- Wheel rim for a toy-sized robot car, pushed onto a gearbox shaft by hand and pulled off again. 8,000 a year.
- Datum: the gearbox's outer face, on the shaft's axis.
- The shaft sticks out 9 mm. It is 5.4 mm in diameter, with two flats 3.6 mm apart.
- The tyre's middle plane is 19 mm out.
- A beam 4 mm thick lies on the gearbox. Its window leaves 5.25 mm around the axis at the closest.
- The motor's screw heads on the beam reach 6.9 mm out, up to 25.1 mm from the axis. At the front wheels one more head reaches 6.2 mm out, up to 28.3 mm from the axis.
- The rubber tyre has beads 48 mm in free bore and 20 mm over their outsides. Its sidewalls leave room for flanges of up to 52 mm diameter.
- Load: 2.5 N of weight, 0.049 N m of torque, and 1.5 N sideways at the floor in turns.

The tyre's seat is an undercut, 49 mm in diameter and 20 mm wide between 52 mm flanges. Moulded ABS with two slides forms it, and 8,000 a year pay for that.

The hub is 8 mm thick, clears the window by about 1.2 mm, and stops 1 mm short of the gearbox. So it holds 8 mm of shaft. The bore's flats are 3.75 mm apart and carry the torque. Four small ribs, 0.15 mm tighter than the shaft, take up the play and hold the wheel on; they begin with a taper, so a hand can start it.

Beyond the shaft a 3.2 mm core keeps the hub from becoming a solid lump that would sink.

A 2 mm disc with five spokes joins hub and barrel. Each spoke has a thin rib behind it, about 8 mm high at the hub and 4.5 mm at the barrel. The inner flange ends 7.7 mm from the gearbox, 0.8 mm clear of the screw heads.

The part in build123d (millimetres):

```python
"""Rim. The axle is z, the wheel's face is up."""

import math
from build123d import *

STANDING = (Align.CENTER, Align.CENTER, Align.MIN)
GRID = 9
LEAD_IN = 0.3
SHORT_COLUMNS = 11
BEAM_T = 4
FRAME_Y = SHORT_COLUMNS * GRID / 2
RIM_D, RIM_WALL = 52, 1.6
RIM_FACE, RIM_BACK = 12.5, -11.3  # from the tyre's middle; the inner flange clears the motor's screws
SEAT_D, SEAT_W, LIP_D = 49, 20, 48
LIP_BEAD, LIP_STEP = 1.2, 0.5
RIM_DRAFT = 1
DISC_T, DISC_DROP, CENTRE_DROP = 2, 2.8, 0.8
DISH_D, DISH_FLOOR_D, DISH_DEPTH = 18, 9, 4
HUB_CAP_D, HUB_CAP_H = 8, 0.8
SPOKES, SPOKE_TIP, SPOKE_FLARE, SPOKE_EDGE = 5, 6.8, 11, 0.6
OPENING_D, OPENING_CORNER = 41.5, 2.5
RIB_T, RIB_ROOT, RIB_H = 1.3, 0.4, (9, 4)  # behind each spoke; its height if it ran on to the axle and out to the seat's radius
HUB_D, HUB_CORE_D, HUB_GAP = 8, 3.2, 1
BORE_D, BORE_FLATS, BORE_DRAFT = 5.5, 3.75, 0.6  # for the TT gear motor's 5.4 x 3.6 shaft; the flats carry the torque
CRUSH, CRUSH_RIB_D, CRUSH_LEAD = 0.15, 1, 3.5  # four ribs in the bore are this much tighter than the shaft; a hand pushes the wheel on
TRACK = 129
SHAFT_D = 5.4
SHAFT_FLATS = 3.6
SHAFT_OUT = 9
HUB_END = FRAME_Y - BEAM_T + HUB_GAP - TRACK / 2  # from the wheel's middle plane


def posts(d, zs, places=((0, 0),), mode=Mode.ADD):
    """Upright cylinders between two heights."""
    with Locations(*[(x, y, min(zs)) for x, y in places]):
        Cylinder(d / 2, abs(zs[1] - zs[0]), align=STANDING, mode=mode)


def slope(degrees):
    return math.tan(math.radians(degrees))


def near(vertices, x, y):
    return vertices.sort_by_distance((x, y, 0))[0]


def rim_opening():
    """The opening between the spoke on the x axis and the next one."""
    half, outer = 180 / SPOKES, OPENING_D / 2
    edge = lambda x: Vector(x, SPOKE_TIP / 2 + (outer - x) * slope(SPOKE_FLARE))
    apex = edge((SPOKE_TIP / 2 + outer * slope(SPOKE_FLARE)) / (slope(half) + slope(SPOKE_FLARE)))
    far = edge(RIM_D / 2)
    with BuildSketch() as opening:
        Polygon(apex, far, Vector(far.X, -far.Y).rotate(Axis.Z, 2 * half), align=None)
        fillet(near(opening.vertices(), 0, 0), OPENING_CORNER)
        Circle(outer, mode=Mode.INTERSECT)
        fillet(opening.vertices().sort_by_distance((0, 0, 0))[-2:], 2 * SPOKE_EDGE)
    return opening.sketch


RIM_BORE = SEAT_D / 2 - RIM_WALL - 0.2  # the barrel's inside, behind the spokes
DISC_BACK = [  # the back of the disc, from the axle outward
    (0, RIM_FACE - DISH_DEPTH - DISC_T), (DISH_FLOOR_D / 2 + 0.7, RIM_FACE - DISH_DEPTH - DISC_T),
    (DISH_D / 2 + 0.7, RIM_FACE - CENTRE_DROP - DISC_T), (RIM_BORE, RIM_FACE - DISC_DROP - DISC_T),
]

face, seat, bead, flange, lean = RIM_FACE, SEAT_D / 2, SEAT_W / 2, RIM_D / 2, slope(RIM_DRAFT)
centre, floor, web, back = face - CENTRE_DROP, face - DISH_DEPTH, DISC_BACK[0][1], DISC_BACK[-1][1]
bore = SHAFT_OUT - HUB_GAP
shaft_end = HUB_END + bore
lip = [(flange, face), (flange - LIP_BEAD, face), (flange - LIP_BEAD - LIP_STEP / 2, face - LIP_STEP), (LIP_D / 2, face - LIP_STEP)]
cap = [(HUB_CAP_D / 2, floor), (HUB_CAP_D / 2 - HUB_CAP_H / 4, floor + HUB_CAP_H), (0, floor + HUB_CAP_H)]
with BuildPart() as rim:
    with BuildSketch(Plane.XZ) as section:
        Polygon(
            (0, HUB_END), (HUB_D / 2, HUB_END), (HUB_D / 2 + (web - HUB_END) * lean, web), *DISC_BACK[1:], (RIM_BORE + (back - RIM_BACK) * lean, RIM_BACK),
            (flange, RIM_BACK), (flange, -bead - 0.1), (seat, -bead), (seat, bead), (flange, bead + 0.1), *lip,
            (RIM_BORE, face - DISC_DROP), (DISH_D / 2 + 1, centre), (DISH_D / 2, centre), (DISH_FLOOR_D / 2, floor), *cap,
            align=None,
        )
        fillet([near(section.vertices(), *p) for p in ((DISH_D / 2, centre), DISC_BACK[-1])], 0.9)
        fillet([near(section.vertices(), *p) for p in (lip[0], lip[1], lip[3], cap[1])], 0.6)
        fillet([near(section.vertices(), *p) for p in ((HUB_D / 2, web), (seat, bead), (seat, -bead))], 0.4)
    revolve(axis=Axis.Z)
    with BuildSketch(Plane.XY.offset(back - 1)):
        with PolarLocations(0, SPOKES):
            add(rim_opening())
    extrude(amount=face - back + 2, taper=-3, mode=Mode.SUBTRACT)
    spokes = rim.faces().filter_by(lambda f: len(f.inner_wires()) == SPOKES).sort_by(Axis.Z)[-1]
    fillet(spokes.inner_wires().edges(), SPOKE_EDGE)
    with BuildPart(mode=Mode.PRIVATE) as rib:
        with BuildSketch(Plane.XY.offset(centre - DISC_T / 2)):
            with Locations((HUB_D / 2 - 1, 0)):
                Rectangle(seat - HUB_D / 2 + 0.5, RIB_T + 0.2, align=(Align.MIN, Align.CENTER))
        extrude(amount=RIM_BACK - centre + 4, taper=RIM_DRAFT)
        with BuildSketch(Plane.XZ):
            Polygon((0, web - RIB_H[0]), (seat, back - RIB_H[1]), (seat, back + 0.4), *[(r, z + 0.4) for r, z in DISC_BACK[::-1]], align=None)
        extrude(amount=RIB_T, both=True, mode=Mode.INTERSECT)
    with PolarLocations(0, SPOKES):
        add(rib.part)
    fillet(rim.edges(Select.NEW), RIB_ROOT)
    with BuildPart(mode=Mode.SUBTRACT):  # flats and ribs have no draft
        with Locations((0, 0, HUB_END)):
            Cone(BORE_D / 2 + bore * slope(BORE_DRAFT), BORE_D / 2, bore, align=STANDING)
            Box(BORE_FLATS, HUB_D, bore, align=STANDING, mode=Mode.INTERSECT)
    with Locations((0, 0, shaft_end)):
        cored = web + HUB_CAP_H - shaft_end
        Cone(HUB_CORE_D / 2, HUB_CORE_D / 2 - cored * lean, cored, align=STANDING, mode=Mode.SUBTRACT)
    chamfer(rim.faces().sort_by(Axis.Z)[0].inner_wires()[0].edges(), LEAD_IN)
    x, y = [(size - CRUSH + CRUSH_RIB_D) / 2 for size in (SHAFT_FLATS, SHAFT_D)]
    crush_ribs = [(x, 0), (-x, 0), (0, y), (0, -y)]
    posts(CRUSH_RIB_D, (HUB_END + CRUSH_LEAD, shaft_end), crush_ribs)
    with Locations(*[(*at, HUB_END + LEAD_IN) for at in crush_ribs]):
        Cone(CRUSH_RIB_D / 10, CRUSH_RIB_D / 2, CRUSH_LEAD - LEAD_IN, align=STANDING)

result = rim.part
```
